Hold a small depth camera at the nose of an indoor carrier, looking straight ahead.

The camera is 90 wide, 25 high and 25 deep, and weighs 75 g. Its flat back has two M3 threads, 6 deep and 45 apart, on the mid-height line. That line must lie 12 above the top of the nose's cover plate.

The cover plate begins 8 behind the camera's back. It has two M4 threads, also 45 apart and in line with the camera's, 20 behind the camera's back. Nothing may show in front of the camera or beside it. Only its own weight and the vehicle's shaking act on it. 300 a year.

Two hole pairs at right angles call for a plain angle bracket. I make it from 1.52 DC01 sheet, laser-cut with its holes, bent once, tumbled and powder coated.

It is 64 wide, so it stays hidden behind the 90 wide camera and leaves 9.5 outside each hole's centre. The upright leg is 20 high, with 3.4 holes at 12 for the M3 screws. Their 6 mm length leaves 4.5 in the camera's thread, short of its bottom.

The foot runs 28 to the rear, with 4.5 holes at 20. Its first 8 mm bridge the gap in front of the cover plate, and the rest lies flat on it. The M4 heads stand about 2 above the foot, so a key still reaches the M3 screws at 12. With 75 g to hold, the bracket needs no rib.

The part in OpenSCAD (millimetres):

```openscad
// Depth camera stand.

$fn = 96;

T_SKIN = 1.52;
CLEAR_3 = 3.4;
CLEAR_4 = 4.5;
NOSE_TOP = 110;
DEPTH_AT = [-455, 15, 122];
DEPTH_HOLES = [-22.5, 22.5];
DEPTH_FOOT = 20;
eps = 0.01;

// A hole down along -z from the face at the origin.
module drill(d, depth) {
    translate([0, 0, -depth - eps])
        cylinder(d = d, h = depth + 2 * eps);
}

function arc(c, r, from, to, steps = $fn / 4) =
    [for (i = [0:steps])
        let (a = from + (to - from) * i / steps)
        c + r * [cos(a), sin(a)]];

// A bend of 90 degrees, inside radius t: the heel at the origin, legs along x and y.
module angle_section(across, up, t) {
    polygon(concat(
        arc([2 * t, 2 * t], 2 * t, 180, 270),
        [[across, 0], [across, t]],
        arc([2 * t, 2 * t], t, 270, 180),
        [[t, up], [0, up]]
    ));
}

difference() {
    rotate([90, 0, 0])
        linear_extrude(height = 2 * 32, center = true)
            angle_section(DEPTH_FOOT + 8, DEPTH_AT[2] + 8 - NOSE_TOP, T_SKIN);

    for (y = DEPTH_HOLES) {
        translate([DEPTH_FOOT, y, T_SKIN])
            drill(CLEAR_4, T_SKIN);
        translate([T_SKIN, y, DEPTH_AT[2] - NOSE_TOP])
            rotate([0, 90, 0])
                drill(CLEAR_3, T_SKIN);
    }
}
```
